- The cross bar at the top of an exercise bench. The user holds its ends during leg raises.
- Datum: its middle, which lies across a steel plate 49 mm wide, flat over its middle 37 mm and rounded off towards both edges. A stud's round head, 12 mm across and 2.5 mm high, stands up from the plate at the datum, and should locate the bar.
- On each side a foam roller 120 mm long begins 24.5 mm out. Beyond it a hand needs at least 85 mm, with a foam grip.
- Rollers and grips have 23 mm bores and must be stretched by 1 to 3 mm to stay put.
- Load: 250 N from each hand, at the middle of its grip, in any direction.
- Total width of the bench: 550 mm at most.
- Used indoors, by sweaty hands. 30,000 a year.

The foam's bore asks for a bar of 24 to 26 mm, and 25 mm tube is a stock size. Roller and hand room add up to 24.5 + 120 + 88.5, or 233 mm a side, so the bar is 466 mm long and straight.

Each half is a cantilever. A hand's 250 N acts 189 mm out and makes 47 N m. With a 1.5 mm wall that is 77 MPa in the plain tube.

The weakest section is the middle, where a 12.5 mm hole goes through the wall that faces the plate. The bar drops over the stud's head through it, which sets it along its length for welding without a jig pin. The head is round, so the jig must still hold the bar square across the plate and keep it from rolling. With the hole at the most stressed side the tube sees about 135 MPa, so S235 is enough. The opposite wall stays whole.

It is sawn, drilled, welded across the plate and then powder coated. The ends are left square and open for plugs.

CAD program (FreeCAD, mm):

```python
"""Handlebar."""

import FreeCAD as App
import Part
from FreeCAD import Vector

WALL = 1.5
BAR_D = 25
HANDLE_L = 466
HEAD_HOLE = 12.5


def round_tube(d, length, wall=WALL):
    start = Vector(-length / 2, 0, 0)
    axis = Vector(1, 0, 0)
    outer = Part.makeCylinder(d / 2, length, start, axis)
    inner = Part.makeCylinder(d / 2 - wall, length, start, axis)
    return outer.cut(inner)


length = HANDLE_L

head_hole = Part.makeCylinder(HEAD_HOLE / 2, BAR_D, Vector(0, 0, 0), Vector(0, -1, 0))
bar = round_tube(BAR_D, length).cut(head_hole)

result = bar
Part.show(result)
```
